Inside a welded machine base, a horizontal deck stiffens a round drum and carries a cross beam. Origin is the drum's axis, y to the rear.

- Drum: two half shells, inner radius 790 mm, seams at -75° and 105°. They are drawn round the deck and then welded to it.
- Below: four radial stands at 45°, 135°, 225° and 315°, from radius 710 outward, hold the deck until then.
- Above: the cross beam stands at y = 300 to 320, x = ±700, and brings down 8 kN.
- Cables: a bundle drops within x = ±61, y = 709 to 752; one 8 mm cable drops at (-125, -250).

Fitters must be able to reach the floor below. The base has to stay under a crane limit, so weight counts. Thirty a year, indoors, painted over after welding.

A 40 mm S235 disc, plasma-cut, does the job in one piece. Its radius is 788.5 mm, which leaves a 1.5 mm weld gap to the drum. Four noses, each 4° wide, reach out to 790 mm over the stands. Each half shell is drawn up against two of them, so the drum comes out round and its two seams take up the rolling error.

A central well of 280 x 620 mm, four cornered windows and two side slots open the way to the floor. With the cable notch they remove about 145 kg of the full disc's 610 kg. A land 130 mm wide stays between the well and the nearest windows. The well also passes the single cable. Its middle lies 30 mm forward of the drum's axis, at y = -30 (the third value of `INNER_WELL`). Centred on the axis, it would run to y = 310, which is 10 mm under the cross beam: over some 280 mm the beam would have only half its thickness on the deck, and its front weld no plate to lie on. The well ends at y = 280 instead, which leaves a 20 mm land in front of the beam for that weld. The rear notch is 140 mm wide and runs out to the rim, so the bundle drops close to the wall. Window edges are broken 0.3 mm where hands reach through.

CAD program (CadQuery, mm):

```python
"""Inner deck."""

import math
import cadquery as cq

DEBURR = 0.3  # the cut edges of large plates are broken by hand before painting, wherever a hand meets them
FIT_UP = 1.5  # weld gap all round a plate that is set into another
WALL_R = 790
INNER_T = 40
INNER_WELL = (280, 620, -30)  # width, length, middle: it ends 20 in front of the cross beam, which needs that land for its weld
INNER_WINDOWS = [[(270, 180), (270, 110), (470, -90), (570, -90), (560, 60), (500, 180)], [(290, -200), (540, -200), (480, -380), (290, -540)]]
INNER_SLOT, INNER_SLOT_AT = (280, 120), 690
CABLE_WAY, CABLE_WAY_Y = (140, 56), 731
STAND_ANGLES, NOSE_SPAN = (45, 135, 225, 315), 4


def polar(r, angle):
    return r * math.cos(math.radians(angle)), r * math.sin(math.radians(angle))


def sector(inner, outer, start, end):
    middle = (start + end) / 2
    return (
        cq.Workplane("XY")
        .moveTo(*polar(outer, start))
        .threePointArc(polar(outer, middle), polar(outer, end))
        .lineTo(*polar(inner, end))
        .threePointArc(polar(inner, middle), polar(inner, start))
        .close()
    )


windows = cq.Workplane("XY").center(INNER_SLOT_AT, 0).slot2D(*INNER_SLOT, 90).extrude(INNER_T)
for outline in INNER_WINDOWS:
    windows = windows.union(cq.Workplane("XY").polyline(outline).close().extrude(INNER_T).edges("|Z").fillet(20))
well = cq.Workplane("XY").center(0, INNER_WELL[2]).rect(*INNER_WELL[:2]).extrude(INNER_T).edges("|Z").fillet(20)
cable_way = (
    cq.Workplane("XY")
    .center(0, WALL_R)
    .rect(CABLE_WAY[0], 2 * (WALL_R - CABLE_WAY_Y) + CABLE_WAY[1])
    .extrude(INNER_T)
    .edges("|Z")
    .fillet(20)
)

deck = (
    cq.Workplane("XY")
    .circle(WALL_R - FIT_UP)
    .extrude(INNER_T)
    .cut(windows)
    .cut(windows.mirror("YZ"))
    .cut(well)
    .faces("|Z")
    .edges()
    .filter(lambda e: e.Length() < WALL_R)  # all but the rim
    .chamfer(DEBURR)
    .cut(cable_way)
)
for angle in STAND_ANGLES:  # each half of the wall is drawn up against two noses, and its seams take up the rest
    deck = deck.union(sector(WALL_R - 10, WALL_R, angle - NOSE_SPAN / 2, angle + NOSE_SPAN / 2).extrude(INNER_T))

result = deck
```
